A robot's 2.45 kg battery slides into its back. This part closes the pack's outer end and guides two finger latches. Datum: centre of the pack's end face; "out" is away from the pack.
- The pack ends in a spigot 144.8 × 70.8 mm, 6.2 mm long. The pack behind it is 149 × 75 mm.
- Two latches, centred 48 mm either side and 17.5 mm below centre, each 34 wide, 28 high, from 2.75 to 15.75 mm out. They slide 5 mm inward.
- Each latch's bolt, 20 high and 6 thick, from 2.75 mm out, passes the pack's flank by 5 mm.
- A spring 6 mm across and 21 mm long pushes each latch outward from its inner end.
- A flat lid seats 16 mm out, on four 2.9 mm tapping screws at ±68 mm, 32.5 below and 30.5 above centre.
- Catching the robot pulls the pack with 72 N.
- 200 a year.

The cap is mostly pockets that open in two directions, and only 200 are needed, so it is printed from PA12 powder without a tool.

A socket 6 mm deep with 2 mm walls goes over the pack's spigot with 0.1 mm a side and is bonded there. That is too tight for a print: it holds about ±0.3%, or 0.4 mm over 145 mm, so a socket can come out 0.2 mm narrower than the spigot. Before the cap is made, the socket must be opened to 145.4 × 71.4 mm, which leaves 1.8 mm walls, and the bond needs a gap-filling adhesive. From the lid's side, each latch has a pocket 39 mm long and 28.5 mm high. That is the latch's 34 mm plus its 5 mm of travel, with 0.25 mm of play above and below. A slot 20.5 mm high lets the bolt out through the flank. A channel 6.6 mm square holds the spring in line with the latch. All of these open outward, so latches and springs drop in and the lid keeps them there.

Nothing works in the upper part, so a pocket 124 × 34 mm and 14 mm deep empties it and saves about 60 g. It leaves a 2 mm floor. Four 2.3 mm holes, 9 mm deep, take the lid's tapping screws.

CAD program (build123d, mm):

```python
"""Battery end cap. Bonded to the pack's case; it guides the two latches.
Drawn in the robot's frame: x forward, y left, z up. The brief's datum lies at (-77, 0, 188.5), and out is -x."""

from dataclasses import dataclass
from build123d import *

TAPPING = "TAPPING"
PANEL_X, PANEL_T = -93, 2
LATCH_Y, LATCH_Z, LATCH_TRAVEL = 46, 171, 5
BOLT_X, BOLT_W, LATCH_PLAY = (-85.75, -79.75), 20, 0.25
CASE_X, CASE_Y, CASE_Z = (-79, 44), 74.5, (151, 226)
CUT = Mode.SUBTRACT
WAYS = {"+x": (1, 0, 0), "-x": (-1, 0, 0), "+y": (0, 1, 0), "-y": (0, -1, 0), "+z": (0, 0, 1), "-z": (0, 0, -1)}
FROM_BASE = (Align.CENTER, Align.CENTER, Align.MIN)


def at(x, y, z, up="+z", toward=None):
    """A place whose z points up and whose x points toward."""
    return Plane((x, y, z), x_dir=WAYS[toward or ("+y" if up[1] == "x" else "+x")], z_dir=WAYS[up]).location


def on(up, level, spots):
    """Places on the face that looks up at that level; spots are the other two coordinates in the order x, y, z."""
    k = "xyz".index(up[1])
    return [at(*spot[:k], level, *spot[k:], up) for spot in spots]


def outline(*corners):
    """A sketch through corners (u, v) or (u, v, radius)."""
    points = [c[:2] for c in corners]
    anticlockwise = sum(a[0] * b[1] - b[0] * a[1] for a, b in zip(points, points[1:] + points[:1])) > 0
    with BuildSketch(mode=Mode.PRIVATE) as sketch:
        Polygon(*(points if anticlockwise else points[::-1]), align=None)
        for u, v, radius in (c for c in corners if len(c) == 3 and c[2]):
            fillet(sketch.vertices().sort_by_distance((u, v, 0))[0], radius)
    return sketch.sketch


def rect(u0, u1, v0, v1, r=0):
    return outline((u0, v0, r), (u1, v0, r), (u1, v1, r), (u0, v1, r))


def pad(sketch, axis, start, end, mode=Mode.ADD):
    """Extrudes a sketch along x (drawn in y, z), y (drawn in x, z) or z (drawn in x, y)."""
    way = Vector(WAYS["+" + axis])
    plane = {"x": Plane.YZ, "y": Plane.XZ, "z": Plane.XY}[axis]
    extrude(Pos(way * min(start, end)) * (plane * sketch), abs(end - start), dir=way, mode=mode)


def posts(places, d, height, mode=Mode.ADD):
    with Locations(*places):
        Cylinder(d / 2, height, align=FROM_BASE, mode=mode)


@dataclass
class Screws:
    """A set of like screws. Each place is the seat of a head; grip is the way from there to the tapped piece."""

    kind: str
    d: float
    length: float
    grip: float
    places: list

    @property
    def size(self):
        return f"{'' if self.kind == TAPPING else 'M'}{self.d}x{self.length}"


def both(spots, k=1):
    """The spots and their mirror images in coordinate k."""
    return [tuple(-v if i == k and side < 0 else v for i, v in enumerate(spot)) for side in (1, -1) for spot in spots]


LID_SCREWS = Screws(TAPPING, 2.9, 9.5, PANEL_T, on("-x", PANEL_X - PANEL_T, both([(68, 156), (68, 219)], 0)))

with BuildPart() as case:
    pad(rect(-CASE_Y, CASE_Y, *CASE_Z, 2), "x", PANEL_X, CASE_X[0] + 8)
    pad(rect(2 - CASE_Y, CASE_Y - 2, CASE_Z[0] + 2, CASE_Z[1] - 2, 1), "x", CASE_X[0] + 2, CASE_X[1], CUT)
    pad(rect(-62, 62, LATCH_Z + 18, CASE_Z[1] - 3, 3), "x", PANEL_X, CASE_X[0], CUT)
    for side in (1, -1):
        pad(rect(side * (LATCH_Y - 15 - LATCH_TRAVEL), side * (LATCH_Y + 19), LATCH_Z - 14.25, LATCH_Z + 14.25), "x", PANEL_X, BOLT_X[1] + LATCH_PLAY, CUT)
        pad(rect(side * LATCH_Y, side * 80, LATCH_Z - BOLT_W / 2 - LATCH_PLAY, LATCH_Z + BOLT_W / 2 + LATCH_PLAY), "x", PANEL_X, BOLT_X[1] + LATCH_PLAY, CUT)
        pad(rect(side * 10, side * LATCH_Y, LATCH_Z - 3.3, LATCH_Z + 3.3), "x", PANEL_X, PANEL_X + 6.6, CUT)
    posts([p * at(0, 0, -PANEL_T, "-z") for p in LID_SCREWS.places], 2.3, 9, CUT)

result = case.part
```
